A carriage runs on 25 mm round rods. This part holds one linear ball bush in the carriage's bar. The datum is the bar's outer face, on the rod's axis.
- The bar is 25 mm thick with a 44 mm bore, and has four M4 threads on 52 mm at 45°.
- The ball bush is 40 mm in diameter and 58 mm long, aligns itself, and goes in from the outer face.
- A flat cover 1.5 mm thick closes the outer end under the same four screws.
- Load: 2.8 kN across the axis.
- With its cover it may stand no more than 8 mm out of the bar. Inward there is room for 65 mm.
- The bush must come out without dismantling the bar.
- Yearly need: 480.

The bush is more than twice as long as the bar is thick, so it needs a sleeve that supports it beyond the bar. All the functional faces are round about one axis, which makes it a turned part. Aluminium 6061-T6 keeps the moving carriage light.

The sleeve is 43.96 mm outside, for the 44 mm bore, and 40.02 mm inside, for the bush. That leaves a wall of just under 2 mm. The bush's middle lies about 24 mm in, still within the bar's 25 mm, so its force goes almost straight into the bar.

At the inner end a lip with a 28 mm hole stops the bush and clears the rod by 1.5 mm. The pocket is 58.2 mm deep, so the cover holds the bush in with 0.2 mm of play and doesn't squeeze it.

A 60 mm flange, 5 mm thick, takes the four screws in 4.5 mm holes. Both the bore and the outside have lead-ins.

The part in FreeCAD (millimetres):

```python
"""Bush housing."""

import math
import FreeCAD as App
import Part
from FreeCAD import Vector

BUSH_D = 40
BUSH_L = 58
BUSH_SEAT = 44
BUSH_LIP = 28
BUSH_FLANGE = 60
BUSH_FLANGE_T = 5
BUSH_PCD = 52
CLEAR = {3: 3.4, 4: 4.5, 5: 5.5, 6: 6.6, 8: 9, 10: 11, 16: 17.5}


def polar(r, angle):
    return r * math.cos(math.radians(angle)), r * math.sin(math.radians(angle))


def ring(pcd, count, start=0):
    return [polar(pcd / 2, start + 360 * k / count) for k in range(count)]


def turned(profile):
    """A solid of revolution about z from its (r, z) corners."""
    points = [Vector(r, 0, z) for r, z in profile]
    face = Part.Face(Part.makePolygon(points + points[:1]))
    return face.revolve(Vector(0, 0, 0), Vector(0, 0, 1), 360)


BUSH_FLOOR = BUSH_FLANGE_T - BUSH_L - 0.2
HOUSING_OUTSIDE = [(BUSH_SEAT / 2 - 0.52, BUSH_FLOOR - 2), (BUSH_SEAT / 2 - 0.02, BUSH_FLOOR - 1.5), (BUSH_SEAT / 2 - 0.02, 0), (BUSH_FLANGE / 2, 0), (BUSH_FLANGE / 2, BUSH_FLANGE_T)]
HOUSING_INSIDE = [(BUSH_D / 2 + 0.51, BUSH_FLANGE_T), (BUSH_D / 2 + 0.01, BUSH_FLANGE_T - 0.5), (BUSH_D / 2 + 0.01, BUSH_FLOOR), (BUSH_LIP / 2, BUSH_FLOOR), (BUSH_LIP / 2, BUSH_FLOOR - 2)]

housing = turned(HOUSING_OUTSIDE + HOUSING_INSIDE)
holes = [Part.makeCylinder(CLEAR[4] / 2, BUSH_FLANGE_T, Vector(x, y, 0)) for x, y in ring(BUSH_PCD, 4, 45)]
housing = housing.cut(holes)

result = housing
Part.show(result)
```
